A bench robot has a sloping control console across its front. This piece closes the console's right end and holds that end to the base.

Datum: front face of the base, y forward negative; z from the bench. All in mm.

- Console section: top at z 132 back to y 0, brow at y -20, a 31° slope to the nose at y -66, nose down to z 80, apron at y -46 from z 70 to 25. Corners are rounded 4 to 10.
- M3 threads in the console's end at (y, z) = (-16, 126.5), (-60.5, 94) and (-40.5, 30.5).
- M3 threads in a block fixed to the base at (-5, 49) and (-5, 107), level with the console's end.
- The base's outer side lies 10 outside that end; finish flush with it.
- Hands push the console's buttons and brush this end. No raised screws.
- The console is hollow and open at this end. It holds the 220 V power switch and its leads, and is earthed by a stud of its own.
- 300 a year.

The console has no other fixing at this end, so the cheek is a bracket as well as a cover. A 10 mm plate fills the space to the base's outer side exactly and is stiff enough to carry the console from two screws 58 mm apart.

It is milled from 6061 plate. The outline follows the console's section but stands 0.8 mm proud all round, so a small offset between the two does not show the console's sawn end. The rear edge is cut straight at y 0 to meet the base.

Three M3 screws enter the console and two the block. All are countersunk, which leaves the outer face smooth for the hand. The piece is metal within reach of the hand and closes a space with mains leads, so it must be earthed, and an anodised film insulates. The countersinks of the three console screws are therefore masked and stay bare, as must the console's three threads: the screws then bond the piece to the earthed console. The rest is anodised.

The model, in CadQuery:

```python
"""Right cheek."""

import math
import cadquery as cq


def pm(half, about=0):
    return about - half, about + half


CLEAR = {2: 2.4, 3: 3.4, 4: 4.5, 5: 5.5, 6: 6.6, 8: 9}
FOOT_H = 20
SIDE_MID = 58
CONSOLE_TOP = 132
CONSOLE_FOOT = 25
SLOPE = 31
BROW_Y, NOSE_Y, APRON_Y = -20, -66, -46
NOSE_TOP, NOSE_FOOT, APRON_TOP = CONSOLE_TOP - (BROW_Y - NOSE_Y) * math.tan(math.radians(SLOPE)), 80, 70
CONSOLE_PORTS = [(-16, 126.5), (-60.5, 94), (-40.5, 30.5)]
CHEEK_T = 10
CORNER_T = 10
CORNER_TAPS = pm(29)
OVERLAP = 0.8  # the cheek stands proud of the console outline

# Corners of the outline (y, z) with the radius each has on the enlarged cheek
CORNERS = [
    (BROW_Y, CONSOLE_TOP, 10 + OVERLAP),
    (NOSE_Y, NOSE_TOP, 8 + OVERLAP),
    (NOSE_Y, NOSE_FOOT, 10 + OVERLAP),
    (APRON_Y, APRON_TOP, 8 - OVERLAP),  # inner corner
    (APRON_Y, CONSOLE_FOOT, 4 + OVERLAP),
]

CHEEK_SCREWS = CONSOLE_PORTS + [(-CORNER_T / 2, FOOT_H + SIDE_MID + v) for v in CORNER_TAPS]

# The back edge ends up at y = 0
plate = (
    cq.Workplane("YZ")
    .polyline(
        [(-OVERLAP, CONSOLE_TOP)]
        + [(y, z) for y, z, _ in CORNERS]
        + [(-OVERLAP, CONSOLE_FOOT)]
    )
    .close()
    .offset2D(OVERLAP, "intersection")
    .extrude(CHEEK_T)
)

for y, z, radius in CORNERS:
    plate = plate.edges(cq.selectors.NearestToPointSelector((CHEEK_T / 2, y, z))).fillet(radius)

result = (
    plate.copyWorkplane(cq.Workplane("YZ", origin=(CHEEK_T, 0, 0)))
    .pushPoints(CHEEK_SCREWS)
    .cskHole(CLEAR[3], 2.24 * 3, 90)  # ISO 10642 head
)
```
